- The last shaft of a hollow robot wrist: a bevel gear turns it, and it carries the tool flange.
- Datum: the point where its axis crosses the driving shaft's; distances toward the tool.
- Driving gear: 28 teeth, module 3, face 8.5. The two equal pitch cones make 145° together.
- Bearings 70×90×10 at 24 to 34 and 62 to 72, with a steel spacer, 77 mm outside, between their inner rings.
- Tool flange: screws on with M70×1 between 77 and 95, clamps the bearings' inner rings, and is locked by three 5 mm dowels at 90.5.
- Inside, a hose cuff stands still while the spindle turns round it: bearing 45×58×7 at 71.5 to 78.5, seal 50×62×7 at 79 to 86. The hose tube pulls the cuff toward the gear.
- A liner 63 mm outside fills the bore from the gear to 68.5.
- Torque 63 N m peak, 145 N m from the brake.
- 800 a year.

With 63 mm needed inside and 70 mm bearings outside, the wall is 3.5 mm. A separate gear would need its own seat and pins in that wall, so I make gear and tube one piece.

It is turned from 42CrMo4 tube, the teeth are milled and induction hardened, and the seats are ground. The cones are 72.5° each, and the gear is 85.6 mm over its tips. A shoulder at 24 mm takes the first bearing; the flange then clamps everything from the other end.

Thread friction alone shouldn't hold a tool that reverses all day. The three dowels each carry 145 / (3 × 0.035) = 1,380 N, or 70 MPa in shear.

Inside, a 3 mm rib with a 55 mm bore stands at 68.5 to 71.5. The tube pulls the cuff's bearing against it, and the liner ends on its other side. The bearing's and the seal's seats widen toward the tool, so both go in from that end.

The part in CadQuery (millimetres):

```python
"""Tool spindle. The origin is where its axis crosses the driving shaft's; the tool lies toward -z."""

import math
import cadquery as cq

SLANT = 35
TIGHT = 0.008  # a side, where a bearing's ring, a pin or a key is pressed in
WRIST_BORE, LINER = 60, 1.5
CUFF_BEARING, GUARD_SEAL = (45, 58, 7), (50, 62, 7)  # the spindle turns in these round the cuff on the tube's front end
BEVEL_MODULE, ADDENDUM, DEDENDUM, ROOT_ROUND = 3, 2.7, 3.4, 0.9
BEVEL_PLAY = 0.03
TEETH, CONE, FACE = 28, 90 - SLANT / 2, 8.5


def sin(angle):
    return math.sin(math.radians(angle))


def cos(angle):
    return math.cos(math.radians(angle))


REACH = BEVEL_MODULE * TEETH / 2 / sin(CONE)


def on_cone(back, height):
    """(radius, z) of a point `back` from the teeth's outer end, at a height over the pitch cone that shrinks toward the apex."""
    share = 1 - back / REACH
    return share * (REACH * sin(CONE) + height * cos(CONE)), -share * (REACH * cos(CONE) - height * sin(CONE))


def gap_width(height):
    """Half a tooth gap at the outer end, from the involute of the back cone."""
    pitch = BEVEL_MODULE * TEETH / 2 / cos(CONE)
    angles = [math.acos(pitch * cos(20) / r) for r in (pitch + height, pitch)]
    spread = (math.tan(angles[0]) - angles[0]) - (math.tan(angles[1]) - angles[1])
    return (pitch + height) * ((math.pi * BEVEL_MODULE / 2 + BEVEL_PLAY) / 2 / pitch + spread)


def gap_section(back):
    """A tooth gap's outline, square to the pitch cone."""
    share = 1 - back / REACH

    def corner(height, hand):
        return share * hand * gap_width(height), share * height

    root, top = ROOT_ROUND - DEDENDUM, ADDENDUM + 0.6
    return (
        cq.Workplane(cq.Plane(origin=(0, 0, 0), xDir=(0, 1, 0), normal=(sin(CONE), 0, -cos(CONE))))
        .workplane(offset=REACH - back)
        .moveTo(*corner(root, -1))
        .threePointArc((0, -share * DEDENDUM), corner(root, 1))
        .threePointArc(corner(0, 1), corner(top, 1))
        .lineTo(*corner(top, -1))
        .threePointArc(corner(0, -1), corner(root, -1))
        .close()
        .val()
    )


SLEEVE_BORE = WRIST_BORE + 2 * LINER
NOSE_BEARINGS_Z = (-72, -34)
SHOULDER = NOSE_BEARINGS_Z[1] + 10
SPINDLE_END = -95
SEAL_SEAT_Z = (-87, -79)
RIB_Z = (-71.5, -68.5)
CUFF_SEAT = CUFF_BEARING[1] / 2 - TIGHT
SPINDLE_PHASE = 180 / TEETH
FLANGE_LOCK_Z = -90.5

tooth_foot = on_cone(FACE, -DEDENDUM - 0.6)
profile = [
    (SLEEVE_BORE / 2, SPINDLE_END + 0.5),
    (SLEEVE_BORE / 2 + 0.5, SPINDLE_END),
    (35 + TIGHT - 0.8, SPINDLE_END),
    (35 + TIGHT, SPINDLE_END + 0.8),
    (35 + TIGHT, SHOULDER),
    (38.5, SHOULDER),
    (38.5, SHOULDER + 1),
    (on_cone(0, ADDENDUM)[0], SHOULDER + 1),
    on_cone(0, ADDENDUM),
    on_cone(FACE, ADDENDUM),
    tooth_foot,
    (SLEEVE_BORE / 2, tooth_foot[1]),
    (SLEEVE_BORE / 2, RIB_Z[1]),
    (27.5, RIB_Z[1]),
    (27.5, RIB_Z[0]),
    (CUFF_SEAT, RIB_Z[0]),
    (CUFF_SEAT, SEAL_SEAT_Z[1] + 0.4),
    (CUFF_SEAT + 0.4, SEAL_SEAT_Z[1]),
    (GUARD_SEAL[1] / 2, SEAL_SEAT_Z[1]),
    (GUARD_SEAL[1] / 2, SEAL_SEAT_Z[0] + 1),
    (SLEEVE_BORE / 2, SEAL_SEAT_Z[0]),
]
spindle = cq.Workplane("XZ").polyline(profile).close().revolve(360, (0, 0, 0), (0, 1, 0))

# straight bevel teeth, with a gap on the x axis
gap = cq.Solid.makeLoft([gap_section(-5), gap_section(FACE + 0.4)], True)
gaps = [gap.rotate(cq.Vector(0, 0, 0), cq.Vector(0, 0, 1), 360 * k / TEETH) for k in range(TEETH)]
spindle = spindle.cut(cq.Workplane(obj=cq.Compound.makeCompound(gaps)))

# holes for dowels, reamed through the hub and its tube together
pin = cq.Workplane("YZ", origin=(WRIST_BORE / 2, 0, FLANGE_LOCK_Z)).circle(5 / 2).extrude(35.2 - WRIST_BORE / 2)
for k in range(3):
    spindle = spindle.cut(pin.rotate((0, 0, 0), (0, 0, 1), 60 - SPINDLE_PHASE + 120 * k))

result = spindle
```
